We need the flexible gear of a harmonic reducer, 3,000 a year, running in grease. Datum z = 0 is the rear face of the bearing ring that clamps its fixed end; the output lies at +z.

- Fixed end: clamped from behind by a plate with a 110 mm skirt bore. On a 102 mm circle pass twelve M4 bolts (from 15°, 30° pitch), M3 screws at 0° and 180°, and 3 mm dowels at 90° and 270°. O-rings press on both faces between 89 and 94 mm diameter.
- Moving end: an oval bearing, with the girth of a 61.3 mm circle, fills it from z = 20.7 to 29.7 and springs it ±0.24 mm in radius, twice per input turn.
- It meshes 0.37 mm deep with a 202-tooth ring, tip circle 63.59 mm, z = 18.7 to 30.7. The ratio needs 200 teeth.
- A rotating ring with a 65 mm bore starts at z = 0.7. The unit's cover is at z = 31.7.
- Torque: 157 N m repeated, 284 N m momentary.

The part must bend twice per turn yet carry 284 N m, so barrel and diaphragm are thin, and the wall is thicker under the teeth. I choose a hat shape: the rim takes the 102 mm bolts, and a flat diaphragm joins it to the barrel.

Barrel and diaphragm are 0.35 mm. The barrel's shear is 284,000 / (2π × 30.8² × 0.35) = 136 MPa. The knee has radii of 1.6 and 1.95 mm, so the wall stays even round the bend.

The bore is 61.3 mm, to match the bearing's girth. The tip radius follows from the mesh: 31.795 + 0.37 - 0.24 = 31.925 mm. Teeth are 0.5 mm high and 11 mm long, over 0.775 mm of wall, and a 2.5 mm ramp leads into them from the barrel.

34CrNiMo6 tube is bought tempered, since a finished wall this thin would distort in quenching. It is turned, ground at the fits, hobbed and tumbled with steel shot.

CAD program (FreeCAD, mm):

```python
"""Flexspline. Rim, diaphragm, barrel and teeth in one. It is drawn round, as it is made; in the unit the cam springs it oval by 0.24 mm in radius.
Here z = 0 is the rim's rear face; the brief's datum, the bearing ring's rear face, is at z = 3.3."""

import FreeCAD as App
import Part
from FreeCAD import Vector
from math import acos, cos, pi, radians, sin, sqrt, tan

PILOT_PLAY = 0.01  # comes off the shaft of each pilot
EDGE = 0.5  # chamfer of outside edges and lead-ins
BREAK = 0.3  # chamfer of small edges and hole mouths
BOLT_HOLE_D = 4.5
FLANGE_PCD, FLANGE_BOLTS = 102, 12
SCREW_HOLE_D = 3.4
PLATE_SCREWS = 2
DOWELS = 2
DOWEL_ANGLE = 90
DOWEL_SLIP_D = 3.2
FLANGE_D = 110  # h7
FLEX_TEETH = 200
MODULE, PRESSURE_ANGLE, SHIFT, TIP_LAND = 0.3, 14.5, 6, 0.2  # the flank slopes 24 degrees at a diameter of 63.5, and the root is wide and round
HOLLOW_R = 1.5  # the first hob's round tip leaves the flank so hollow on its way into the root
CREST_ANGLE, CREST_H = 25, 0.06  # the second hob's: the top of the flank slopes 31 degrees, and lies flat on the circular spline's
TOOTH_H = 0.5
FLEX_BEARING, FLEX_PLAY = (45.2, 61.3, 9), 0.03  # its radial play as sold, which the cam's press fit uses up
RIM_T, RIM_BORE, DIAPHRAGM_T, BARREL_T, FLEX_L = 3.3, 88, 0.35, 0.35, 33.7
RIM_FILLET, KNEE_R, TOOTH_L, TOOTH_RAMP = 0.8, 1.6, 11, 2.5
CAM_PRESS = 0.03  # over the flexible bearing's bore; it holds 1200 N, against 360 N of thrust at the momentary torque
FLEX_ROOT_R = MODULE * (FLEX_TEETH / 2 + SHIFT - 1.25)
FLEX_TIP_R = FLEX_ROOT_R + TOOTH_H
CAM_D = FLEX_BEARING[0] + CAM_PRESS  # of the circle that is as long as the cam's oval
FLEX_BORE = CAM_D + FLEX_BEARING[1] - FLEX_BEARING[0] - FLEX_PLAY  # likewise over the bearing, once it is pressed on


def ring_of(pcd, count, start=0.0):
    return [(pcd / 2 * cos(radians(start + 360 * k / count)), pcd / 2 * sin(radians(start + 360 * k / count))) for k in range(count)]


FLANGE_BOLT_XY = ring_of(FLANGE_PCD, FLANGE_BOLTS, 180 / FLANGE_BOLTS)
PLATE_SCREW_XY = ring_of(FLANGE_PCD, PLATE_SCREWS)
FLANGE_DOWEL_XY = ring_of(FLANGE_PCD, DOWELS, DOWEL_ANGLE)


def section(*corners):
    """Half a section as (radius, z), to revolve about z. A third number chamfers that corner, or rounds it if negative; the corner must be square."""
    points = [Vector(corner[0], 0, corner[1]) for corner in corners]
    sizes = [corner[2] if len(corner) == 3 else 0 for corner in corners]
    edges = []
    for k, (point, size) in enumerate(zip(points, sizes)):
        following = (k + 1) % len(points)
        back_way = (points[k - 1] - point).normalize()
        onward = (points[following] - point).normalize()
        first, last = point + back_way * abs(size), point + onward * abs(size)
        if size > 0:
            edges.append(Part.LineSegment(first, last).toShape())
        elif size < 0:
            middle = point + (back_way + onward) * (-size * (1 - 1 / sqrt(2)))
            edges.append(Part.Arc(first, middle, last).toShape())
        edges.append(Part.LineSegment(last, points[following] - onward * abs(sizes[following])).toShape())
    return Part.Face(Part.Wire(edges))


def turned(face):
    return face.revolve(Vector(0, 0, 0), Vector(0, 0, 1), 360)


def bore(d, depth, mouth):
    """A hole's solid from z = 0 down, with its chamfered mouth."""
    return turned(section((0, 0), (d / 2 + mouth, 0), (d / 2, -mouth), (d / 2, -depth), (0, -depth)))


def involute(r, pressure_angle):
    slope = acos(MODULE * FLEX_TEETH / 2 * cos(radians(pressure_angle)) / r)
    return tan(slope) - slope


def half_flank(r):
    """Half the thickness of a flexspline tooth at radius r, as the first hob leaves it."""
    return r * (TIP_LAND / 2 / FLEX_TIP_R + involute(FLEX_TIP_R, PRESSURE_ANGLE) - involute(r, PRESSURE_ANGLE))


def half_crest(r):
    """The same for the second hob, which cuts only the top of the flank."""
    knee = FLEX_TIP_R - CREST_H
    return r * (half_flank(knee) / knee + involute(knee, CREST_ANGLE) - involute(r, CREST_ANGLE))


def half_tooth(r):
    return min(half_flank(r) + (FLEX_TIP_R - CREST_H - r) ** 2 / (2 * HOLLOW_R), half_crest(r))


def flex_gap():
    """One gap of the flexspline, about +x: the mouth, knee and foot of its flank, and its round root."""
    flank = [(r, pi * r / FLEX_TEETH - half_tooth(r)) for r in (FLEX_TIP_R + 0.1, FLEX_TIP_R - CREST_H, FLEX_ROOT_R + MODULE / 2)]
    return flank + [(FLEX_ROOT_R, 0)]


def gap_solid(gap, z0, z1):
    """One gap of a gear, from z0 to z1."""
    *flank, root = [Vector(x, y, z0) for x, y in gap]
    other = [Vector(p.x, -p.y, z0) for p in flank]
    sides = Part.makePolygon(flank[::-1] + other)
    bottom = Part.Arc(other[-1], root, flank[-1]).toShape()
    return Part.Face(Part.Wire([sides, bottom])).extrude(Vector(0, 0, z1 - z0))


inside, outside, rim = FLEX_BORE / 2, FLEX_BORE / 2 + BARREL_T, (FLANGE_D - PILOT_PLAY) / 2
back, band = RIM_T - DIAPHRAGM_T, FLEX_L - TOOTH_L
gap = gap_solid(flex_gap(), band - TOOTH_RAMP, FLEX_L)
flexspline = turned(section((RIM_BORE / 2, 0, BREAK), (rim, 0, EDGE), (rim, RIM_T, BREAK), (outside, RIM_T, -KNEE_R), (outside, band - TOOTH_RAMP),
                            (FLEX_TIP_R, band), (FLEX_TIP_R, FLEX_L, BREAK), (inside, FLEX_L, BREAK),
                            (inside, back, -KNEE_R - BARREL_T), (RIM_BORE / 2, back, -RIM_FILLET)))
holes = []
for points, d in ((FLANGE_BOLT_XY, BOLT_HOLE_D), (PLATE_SCREW_XY, SCREW_HOLE_D)):
    holes += [Part.makeCylinder(d / 2, RIM_T, Vector(x, y, 0)) for x, y in points]
dowel_hole = bore(DOWEL_SLIP_D, RIM_T, BREAK)
holes += [dowel_hole.translated(Vector(x, y, RIM_T)) for x, y in FLANGE_DOWEL_XY]
flexspline = flexspline.cut(holes)
flexspline = flexspline.cut([gap.rotated(Vector(0, 0, 0), Vector(0, 0, 1), 360 * k / FLEX_TEETH) for k in range(FLEX_TEETH)])

result = flexspline
Part.show(result)
```
